Three identical conductors, 120° apart round a thin coaxial stem, form the circularly polarised 5.8 GHz video antenna of a small racing drone. Each joins the stem's shield to its core: the datum is the top of the shield's collar, 4.0 mm across, through which a 2.2 mm spigot stands 0.6 mm proud, and 3.8 mm higher is the top of the core's cap, 2.1 mm across, with the 0.6 mm core standing up through it. Together with those 3.8 mm of core each conductor should make about one wave, 51.7 mm; it must keep its shape by itself through knocks and vibration, and 15,000 a year are needed.

Bent wire would do electrically, but 15,000 a year have to come out alike, because the length sets the frequency. A flat strip blanked from 0.3 mm brass and folded twice repeats well, and it brings its own soldering faces.

The strip is 0.9 mm wide. Its foot lies flat on the collar and widens there to fill one third of it, round the spigot, so three lobes share the ring without overlapping. From the foot it runs out to 14.2 mm, is folded up by 61° and returns in a wide bow. A second fold lays a small tab flat on the core's cap, with its edge 0.05 mm from the core.

Along its middle the strip measures about 47 mm; with 3.8 mm of core that makes 51 mm, close to one wave. The folds have an inner radius of 0.3 mm, equal to the thickness, which half-hard brass C260 takes. Soft brass would fold as well, but it yields at about a third of the stress, and a knock would leave the bow bent. Gilding keeps the surface bright and easy to solder.

CAD program (CadQuery, mm):

```python
"""Antenna lobe."""

import math
import cadquery as cq

CORE_HUB = 3.8
LOBE_T, LOBE_W, LOBE_BEND_R, LOBE_SLOPE, LOBE_REACH, LOBE_RISE, LOBE_BOW_R, LOBE_TIP_R = 0.3, 0.9, 0.3, 61, 14.2, 13.7, 12.6, 1.5
LOBE_SET_BACK, LOBE_TAB_X = 0.3, -0.35  # the foot's edge from the fold, and the tab's edge beside the core
LOBE_STEP = CORE_HUB / math.sin(math.radians(LOBE_SLOPE))  # along the bow's plane, from the lower fold to the upper
LOBE_TAB_L = LOBE_STEP * math.cos(math.radians(LOBE_SLOPE)) + LOBE_SET_BACK
LOBE_FOOT = [(LOBE_REACH - LOBE_W, 0, 0), (LOBE_REACH - LOBE_W, -LOBE_SET_BACK, 0.2), (1.2, -LOBE_SET_BACK, 0.2), (0.7, -1.15, 0.5), (-0.5, -1.15, 0.2), (-1.3, -2.6, 0.4),
             (1.2, -2.6, 1.5), (2.6, -LOBE_SET_BACK - LOBE_W, 1), (LOBE_REACH, -LOBE_SET_BACK - LOBE_W, 0.5), (LOBE_REACH, 0, 0)]
LOBE_BOW = [(LOBE_REACH, 0, 0), (LOBE_REACH, LOBE_RISE, LOBE_BOW_R), (LOBE_TAB_X - LOBE_W, LOBE_RISE, LOBE_TIP_R), (LOBE_TAB_X - LOBE_W, LOBE_STEP, 0), (LOBE_TAB_X, LOBE_STEP, 0),
            (LOBE_TAB_X, LOBE_RISE - LOBE_W, LOBE_TIP_R - LOBE_W), (LOBE_REACH - LOBE_W, LOBE_RISE - LOBE_W, LOBE_BOW_R - LOBE_W), (LOBE_REACH - LOBE_W, 0, 0)]
LOBE_TAB = [(LOBE_TAB_X - LOBE_W, 0, 0), (LOBE_TAB_X - LOBE_W, -LOBE_TAB_L, 0.2), (LOBE_TAB_X, -LOBE_TAB_L, 0.2), (LOBE_TAB_X, 0, 0)]


def rounded_outline(corners):
    """A face through corners that each have a radius of their own, or none."""
    points = [corner[:2] for corner in corners]
    outline = cq.Sketch().polygon(points + points[:1])
    for x, y, radius in corners:
        if radius:
            outline.reset().vertices(cq.selectors.NearestToPointSelector((x, y, 0))).fillet(radius)
    return outline.reset()


def fold_at(start):
    """The bent strip that rises from a flat's edge, which ends at start."""
    return (
        cq.Workplane("XZ", origin=start)
        .moveTo(-LOBE_W / 2, LOBE_T / 2)
        .rect(LOBE_W, LOBE_T)
        .revolve(LOBE_SLOPE, (0, outer, 0), (1, outer, 0))
    )


outer = LOBE_BEND_R + LOBE_T
slope = math.radians(LOBE_SLOPE)
fold = cq.Plane(
    origin=(0, outer * math.sin(slope), outer * (1 - math.cos(slope))),
    xDir=(1, 0, 0),
    normal=(0, -math.sin(slope), math.cos(slope)),
)
step_y = LOBE_TAB_L - LOBE_SET_BACK

foot = cq.Workplane("XY").placeSketch(rounded_outline(LOBE_FOOT)).extrude(LOBE_T)
bow = cq.Workplane(fold).placeSketch(rounded_outline(LOBE_BOW)).extrude(LOBE_T)
tab = cq.Workplane("XY", origin=(0, step_y, CORE_HUB)).placeSketch(rounded_outline(LOBE_TAB)).extrude(LOBE_T)

# the two folds
lower_fold = fold_at((LOBE_REACH, 0, 0))
upper_fold = fold_at((LOBE_TAB_X, step_y, CORE_HUB))

result = foot.union(lower_fold).union(bow).union(upper_fold).union(tab)
```
